Please design the joint between the two tubes of a telescopic aerial mast. The lower tube is aluminium, 28 mm outside and 24 mm inside, and its top end is cut square. The upper one is 22 mm outside and slides in it, with at least 120 mm always inside. The joint stays on the lower tube for good. The operator sets the upper tube's height by hand, in gloves and without tools.

Above the joint there is 0.4 kg of tube and aerial. On rough ground it sees 3 g, so about 12 N tries to push the tube down. A cable runs up beside the mast, so avoid sharp edges. It stands out in the rain. 30 a year, and nothing else is near it.

Two tube sizes meet here, so the collar has two bores, turned in one setting so that they line up. The lower half is 28.2 mm and fits over the lower tube; the upper half is 22.2 mm and guides the sliding one. The step between them rests on the lower tube's end and sets the collar's height without measuring.

Each half is 18 mm long. The lower is glued, with about 1,580 mm² of bond, so the thin tube needs no holes.

In the upper half an M6 thread takes a hand knob that presses on the sliding tube; 12 N is little to hold. The collar is 40 mm across, which leaves 8.9 mm of wall there, so the thread is long enough to last in aluminium. 6061-T6 matches the tubes and keeps weight down at the top. The outer edges are chamfered for the cable.

The part in build123d (millimetres):

```python
"""Mast collar."""

from collections import namedtuple
from math import acos, sin, tan
from build123d import *

PITCH = {3: 0.5, 4: 0.7, 5: 0.8, 6: 1, 8: 1.25, 10: 1.5, 12: 1.75, 16: 2, 20: 1.5}
LEAD_IN = 0.5
FORE = (-1, 0, 0)
AFT = (1, 0, 0)
RIGHT = (0, 1, 0)
DOWN = (0, 0, -1)
UP = (0, 0, 1)
LOWER_MAST = (28, 258)
UPPER_MAST = (22, 130, 424)
MAST_COLLAR = (40, 36)


def chain(spans):
    """A face from points and three-point arcs, joined by straight lines."""
    edges = []
    for span, after in zip(spans, spans[1:] + spans[:1]):
        if len(span) == 3:
            edges.append(Edge.make_three_point_arc(*span))
        if (Vector(span[-1]) - Vector(after[0])).length > 1e-6:
            edges.append(Edge.make_line(span[-1], after[0]))
    face = Face(Wire(edges))
    return face if face.normal_at().Z > 0 else -face


def outline(corners):
    """A polygon through corners (x, y) or (x, y, radius)."""
    spans = []
    for before, corner, after in zip(corners[-1:] + corners[:-1], corners, corners[1:] + corners[:1]):
        at = Vector(corner[:2])
        if len(corner) == 2:
            spans.append([at])
            continue
        a, b = (Vector(before[:2]) - at).normalized(), (Vector(after[:2]) - at).normalized()
        half, r = acos(a.dot(b)) / 2, corner[2]
        spans.append([at + a * (r / tan(half)), at + (a + b).normalized() * (r / sin(half) - r), at + b * (r / tan(half))])
    return chain(spans)


def steps(start, outside, inside=0, edge=LEAD_IN):
    """The half section of a turned piece, from z = start through steps (diameter, to z); inside is such a list or one bore. Proud corners are chamfered."""
    inside = inside if isinstance(inside, list) else [(inside, outside[-1][1])]
    run = lambda rows: [(d / 2, z) for (d, to), z0 in zip(rows, [start] + [row[1] for row in rows]) for z in (z0, to)]
    points, corners = [Vector(p) for p in run(outside) + run(inside)[::-1]], []
    for before, at, after in zip(points[-1:] + points[:-1], points, points[1:] + points[:1]):
        a, b = before - at, after - at
        proud = edge and at.X > 0 and b.cross(a).Z > 0 and min(a.length, b.length) > 2.2 * edge
        corners += [at + a.normalized() * edge, at + b.normalized() * edge] if proud else [at]
    return Plane.XZ * outline([(p.X, p.Y) for p in corners])


def aim(at, way=UP, x=None):
    """A place at a point, with its z along way."""
    return Location(Plane(at, x_dir=x or (RIGHT if abs(Vector(way).X) > 0.9 else AFT), z_dir=way))


HoleCall = namedtuple("HoleCall", "kind d at way depth blind")
HOLE_TABLE = []  # the hole table of the piece being built


def holes(kind, d, spots, depth, way, blind, section):
    mouths = [(*p, depth)[:3] for p in spots]
    HOLE_TABLE.extend(HoleCall(kind, d, p, tuple(way), depth, blind) for p in mouths)
    tool = Solid.revolve(Plane.XZ * outline([(0, 0), *section, (0, section[-1][1])]), 360, Axis.Z)
    add([aim(p, way) * tool for p in mouths], mode=Mode.SUBTRACT)


def tap(m, spots, depth, way=DOWN, blind=False):
    core = round(m - PITCH[m] + 0.01, 1) / 2
    holes("tap", m, spots, depth, way, blind, [(m / 2, 0), (m / 2, depth)] + [(core, depth), (core, depth + 2 * PITCH[m])] * blind)


d, length = MAST_COLLAR
with BuildPart() as collar:
    revolve(steps(-length / 2, [(d, length / 2)], [(LOWER_MAST[0] + 0.2, 0), (UPPER_MAST[0] + 0.2, length / 2)]))
    tap(6, [(d / 2, 0, length / 4)], 10, FORE)

result = collar.part
```
